This is the body of a rinse tank in a solvent bench: its floor and its left and right walls. Two flat plates, 1.5 mm thick, are cut to its profile and close the front and back.

- Datum: centre of the deck's opening, at the deck's surface. The opening is 434.35 mm wide and 424.35 mm front to back; the tank with its end plates is welded into it.
- The rim stands 10 mm above the deck, to carry a loose cover.
- The tank must hold 20 litres with 140 mm of bare wall above, and brim-full no more than the 65 litres that the spill basin below can take.
- Drain at the centre: a boss with a 34 mm spigot and a 38 mm shoulder that needs a flat seat.
- The basin's pipe sleeves end 294.5 mm below the deck.
- The tank must empty by gravity. It meets acetone, isopropanol and NMP at 15 to 35 °C.
- 40 a year.

Forty tanks a year do not pay for a drawing die, so the floor and two walls are one 1.5 mm sheet of 316L, laser cut and given four bends. Only the end plates, the boss and the deck joint need welds. It is electropolished afterwards.

The sheet is 434 mm wide outside and 421 mm long, which makes 424 mm with both end plates. It is 295 mm high: 10 mm above the deck and 285 mm below, so it stays 9.5 mm clear of the sleeves. With 140 mm of bare wall the liquid is 153.5 mm deep over the gutter, and 431 x 421 x 153.5 mm less 1.2 litres for the sloping floor gives 26.6 litres. Brim-full it holds 52, which the basin can take.

The floor falls 5 degrees from both walls to a gutter 70 mm wide. The gutter is flat, so the boss's 38 mm shoulder seats fully, clear of the bends. The 34.35 mm drain hole locates its spigot for welding.

CAD program (build123d, mm):

```python
"""Sink. The origin is the centre of the gutter's underside, 285 mm below the brief's datum; DECK_Z and TANK_Z are heights above the room's floor."""

from math import radians, tan
from build123d import *

SHEET = 1.5
BEND_R = 2
DECK_Z = 880
FIT = 0.35
SINK, SINK_AT, CURB = (434, 424), (385, 440), 10
TANK_Z, GUTTER, FALL = 595, 70, tan(radians(5))
DRAIN_Y = SINK_AT[1]
BOSS_SPIGOT = 34


def folded(line, t=SHEET):
    """Section of a bent sheet that lies to the left of the line. A third number is a bend's own radius."""
    points = [Vector(p[:2]) for p in line]
    radii = [(p[2] if len(p) > 2 else BEND_R) + t * ((b - a).cross(c - b).Z > 0)
             for p, a, b, c in zip(line[1:], points, points[1:], points[2:])]
    with BuildSketch() as section:
        with BuildLine():
            FilletPolyline(points, radius=radii)
            offset(amount=t, side=Side.LEFT)
        make_face()
    return section.sketch


def channel(line, length, t=SHEET):
    """A bent sheet that runs along y."""
    with BuildPart() as part:
        with BuildSketch(Plane.XZ):
            add(folded(line, t))
        extrude(amount=length / 2, both=True)
    return part.part


def tank_line(width, top):
    height, rise = top - TANK_Z, (width - GUTTER) / 2 * FALL
    return [(-width / 2, height), (-width / 2, rise), (-GUTTER / 2, 0), (GUTTER / 2, 0), (width / 2, rise), (width / 2, height)]


SINK_LINE = tank_line(SINK[0], DECK_Z + CURB)
line = SINK_LINE
length = SINK[1]
drain_y = DRAIN_Y - SINK_AT[1]

with BuildPart() as part:
    add(channel(line, length - 2 * SHEET))
    with Locations((0, drain_y)):
        Hole((BOSS_SPIGOT + FIT) / 2)

result = part.part
```
